Two of these stand upright, one each side of a square post, and join it to a foot plate on a floor grinder's frame. The post carries the handle. Use y forward from the wheel axle and z up from the floor.

The foot plate's top is at z = 957 and runs from y = 98 to 200. The post is 60 mm square and rises to the rear at 18 degrees. Two M12 bolts cross it, at y 55.4, z 1,160.3 and at y 131.5, z 1,135.6. A clip for the motor cable needs an M5 screw on the right-hand one, at y 145.2, z 1,047.6.

When two people tip the machine back, they press down with 1,800 N in all at y = -1,036. The pair shares this. 240 pieces a year.

The whole tipping load bends this plate in its own plane, so I want depth in the fore-and-aft direction rather than thickness. Each plate takes 900 N at about 1.18 m, or 1,060 N m. The narrowest place is just under the inner corner, where it is 82 mm deep. At 8 mm thick that gives a section modulus of 8,965 mm³ and about 120 MPa, half of what S235 can take.

From a 90 mm wide base the outline leans back to follow the post past both bolts. The inner corner has a 40 mm radius, since that is where the stress gathers.

The plate is laser-cut, with 13.5 mm holes for the bolts. The M5 thread is tapped in both plates, so one part serves either side. It lies close to the plate's middle line, where bending hardly stresses it. Zinc plating follows after welding to the foot.

CAD program (build123d, mm):

```python
"""Post cheek, drawn lying flat: x is the machine's y, y is its z, and the thickness runs along z."""

import math
from build123d import *

CLEAR = {3: 3.4, 4: 4.5, 5: 5.5, 6: 6.6, 8: 9, 10: 11, 12: 13.5}  # ISO 273 medium
CLIP_WALL = 2.3


def polar(r, angle):
    return r * math.cos(math.radians(angle)), r * math.sin(math.radians(angle))


CONDUIT_CLIP = (22, (160, 1060), -140)
PLATE_T = 8
BRIDGE_Z = 926
BRIDGE_T = 16
HINGE = (-190, 1240)
POST_SLOPE = 18
POST_BOLTS = (258, 338)
FOOT_T = 15
FOOT_TOP = BRIDGE_Z + BRIDGE_T + FOOT_T
POST_CHEEK = [(104, FOOT_TOP), (194, FOOT_TOP), (178, 1160, 40), (30, 1208, 20), (12, 1140, 20), (104, 1078, 40)]


def outline(points):
    """A face through corners (x, y) or (x, y, radius)."""
    spots, runs = [Vector(p[0], p[1]) for p in points], []
    for k, here in enumerate(spots):
        back, on = (spots[k - 1] - here).normalized(), (spots[(k + 1) % len(spots)] - here).normalized()
        r, half = (points[k][2] if len(points[k]) > 2 else 0), math.radians(back.get_angle(on)) / 2
        reach = r / math.tan(half)
        runs.append((here + back * reach, here + (back + on).normalized() * (r / math.sin(half) - r), here + on * reach) if r else (here,))
    arcs = [Edge.make_three_point_arc(*run) for run in runs if len(run) == 3]
    lines = [Edge.make_line(runs[k - 1][-1], run[0]) for k, run in enumerate(runs)]
    face = Face(Wire(arcs + lines))
    return face if face.normal_at().Z > 0 else -face


def rounds(d, z0, z1, spots=((0, 0),), mode=Mode.ADD):
    with Locations(*[(x, y, (z0 + z1) / 2) for x, y in spots]):
        Cylinder(d / 2, abs(z1 - z0), mode=mode)


def holes(d, z0, z1, spots=((0, 0),)):
    rounds(d, z0, z1, spots, Mode.SUBTRACT)


def along_slope(start, slope, length):
    """The point (y, z) that lies length from start, at slope degrees from +y."""
    y, z = polar(length, slope)
    return start[0] + y, start[1] + z


def clip_reach(d):
    """From a P-clip's loop to its screw."""
    return d / 2 + CLIP_WALL + 6


def clip_screw(d, spot, slope):
    return along_slope(spot, slope, clip_reach(d))


POST_BOLT_SPOTS = [along_slope(HINGE, -POST_SLOPE, z) for z in POST_BOLTS]

with BuildPart() as cheek:
    extrude(outline(POST_CHEEK), PLATE_T)
    holes(CLEAR[12], 0, PLATE_T, POST_BOLT_SPOTS)
    holes(5, 0, PLATE_T, [clip_screw(*CONDUIT_CLIP)])

result = cheek.part
```
